- Ties one end of a standing roller chain to the end plate of a track. A carriage hauls itself along this chain.
- Chain end: an outer link with 13.4 mm between its plates and a 5.08 mm pin. The next link's plates begin 8.5 mm beyond that pin.
- End plate: 8 mm thick. Its hole is 8.6 mm in diameter with one flat 3.3 mm from the centre, at right angles to the chain pin's axis.
- The pin may end up anywhere from 20 to 52 mm inside the plate, since the chain comes in whole links. The anchor must be adjustable and lock there.
- The chain must not twist.
- Room: the beam's top is 7.5 mm below the chain's centre line.
- Pull: 1,400 N. Wet, with garnet grit.
- 200 a year.

The pin's uncertain position decides the length. At 52 mm, the 8 mm plate and a 6.8 mm nut bring the stud to 67 mm, so it runs 70 mm from the eye. At 20 mm there is still 12.5 mm between head and plate for the inner nut. Two M8 nuts clamp the plate from both sides.

The part is turned from 303 bar, which resists the wet and cuts cleanly. A 13 mm head fits between the link plates, with a 5.2 mm cross hole for the pin. Its nose ends 6.5 mm past the hole, 2 mm short of the next link. The head also clears the beam by 1 mm.

A milled flat, 3 mm from the axis and 58 mm long, meets the flat in the plate's hole and stops the chain from twisting. The thread core is the weakest section: 1,400 N / 32 mm² is about 44 MPa.

CAD program (FreeCAD, mm):

```python
"""Chain anchor. A drawbolt: the chain's last pin passes through its eye, at z = 0."""

import FreeCAD as App
import Part
from FreeCAD import Vector

EDGE = 1
ANCHOR_D = 13
ANCHOR_NOSE = 2
ANCHOR_EYE = 6.5
ANCHOR_BACK = 7.5
ANCHOR_HOLE = 5.2
ANCHOR_STUD = 8
ANCHOR_L = 70
ANCHOR_FLAT = 3
ANCHOR_FLAT_L = 58


def half_section(*points):
    """Half the section of a round piece about z, from (radius, z) corners."""
    corners = [Vector(x, 0, z) for x, z in points]
    return Part.Face(Part.makePolygon(corners + corners[:1]))


def rod(diameter, start, end, axis=Vector(0, 0, 1)):
    """A round bar along an axis."""
    return Part.makeCylinder(diameter / 2, end - start, axis * start, axis)


r, s = ANCHOR_D / 2, ANCHOR_STUD / 2
anchor = half_section(
    (0, -ANCHOR_EYE),
    (r - ANCHOR_NOSE, -ANCHOR_EYE),
    (r, ANCHOR_NOSE - ANCHOR_EYE),
    (r, ANCHOR_BACK),
    (s, ANCHOR_BACK),
    (s, ANCHOR_L - EDGE),
    (s - EDGE, ANCHOR_L),
    (0, ANCHOR_L),
).revolve(Vector(0, 0, 0), Vector(0, 0, 1), 360)
anchor = anchor.cut(rod(ANCHOR_HOLE, -ANCHOR_D, ANCHOR_D, Vector(1, 0, 0)))
anchor = anchor.cut(Part.makeBox(ANCHOR_STUD, ANCHOR_STUD, ANCHOR_FLAT_L, Vector(ANCHOR_FLAT, -s, ANCHOR_L - ANCHOR_FLAT_L)))

result = anchor
Part.show(result)
```
